The universal joints of a motion platform turn on short pins that are put in from outside, so that a joint can be taken apart in place. 480 pins a year are needed.
- Datum: the outer face of the cheek, which is 9.5 mm thick and has a 25 mm reamed seat. It is of steel or aluminium, with three M4 threads on a 37 mm circle.
- A shim of 0.3 to 0.76 mm, nominally 0.46, lies on that face under the pin's head. It is 50 mm across, with a 26 mm bore.
- Inside sits a needle bearing without an inner ring: bore 12.03 mm, 14.2 mm long. Its thrust needles run on a shoulder of the pin, 10.54 mm in from the datum.
- Loads: 1.6 kN across the pin in service and 5 kN at worst; up to 5 kN outward along it.
- Slow swinging through ±30°, greased.

The needles run straight on the pin and its shoulder, so both must be hard and true. I turn it from 16MnCr5, case-harden it, and grind pin, shoulder and seat in one holding.

The pin is 12 mm across and 13.5 mm long, which ends 0.7 mm short of the bearing's far side. At 5 kN, acting 9.2 mm from the shoulder, it bends with 5,000 × 9.2 / 170 = 271 MPa; the tough core bears that. Both inner corners have a 0.5 mm radius against cracks in quenching.

The seat is 24.96 mm across and 11 mm long, which puts the shoulder 10.54 mm in with the usual shim. It carries the side load, so the screws do not. A 4 mm head, 50 mm across, takes three countersunk M4 screws. They mainly hold the outward thrust, under 1.7 kN each, and lie flush.

The part in CadQuery (millimetres):

```python
"""Trunnion. z = 0 is the underside of its head, one shim's thickness outside the cheek's outer face; the pin points to -z."""

import cadquery as cq

EDGE = 0.5  # lead-in on turned edges and bores
FIT = 0.04  # play of a pilot, taken off the spigot
CLEARANCE = {3: 3.4, 4: 4.5, 5: 5.5, 6: 6.6, 8: 9, 10: 11, 12: 13.5}
COUNTERSINK = {4: 9, 5: 11.2, 8: 18}

TRUNNION_D, TRUNNION_L, TRUNNION_SEAT_D, TRUNNION_SEAT_L, TRUNNION_CAP_D, TRUNNION_CAP_T = 12, 13.5, 25, 11, 50, 4
TRUNNION_SCREWS_D = 37
TRUNNION_ROOT_R = 0.5  # against quench cracks


def make_trunnion():
    pin_r = TRUNNION_D / 2
    seat_r = (TRUNNION_SEAT_D - FIT) / 2
    cap_r = TRUNNION_CAP_D / 2
    seat_z = -TRUNNION_SEAT_L
    pin_z = seat_z - TRUNNION_L

    return (
        cq.Workplane("XZ")
        .moveTo(0, pin_z)
        # pin
        .lineTo(pin_r - EDGE, pin_z)
        .lineTo(pin_r, pin_z + EDGE)
        .lineTo(pin_r, seat_z - TRUNNION_ROOT_R)
        .tangentArcPoint((pin_r + TRUNNION_ROOT_R, seat_z), relative=False)
        # seat
        .lineTo(seat_r - EDGE, seat_z)
        .lineTo(seat_r, seat_z + EDGE)
        .lineTo(seat_r, -TRUNNION_ROOT_R)
        .tangentArcPoint((seat_r + TRUNNION_ROOT_R, 0), relative=False)
        # cap
        .lineTo(cap_r - EDGE, 0)
        .lineTo(cap_r, EDGE)
        .lineTo(cap_r, TRUNNION_CAP_T - EDGE)
        .lineTo(cap_r - EDGE, TRUNNION_CAP_T)
        .lineTo(0, TRUNNION_CAP_T)
        .close()
        .revolve(360, (0, 0), (0, 1))
        # screws
        .faces(">Z")
        .workplane(origin=(0, 0, TRUNNION_CAP_T))
        .polarArray(TRUNNION_SCREWS_D / 2, 90, 360, 3)
        .cskHole(CLEARANCE[4], COUNTERSINK[4], 90)
    )


result = make_trunnion()
```
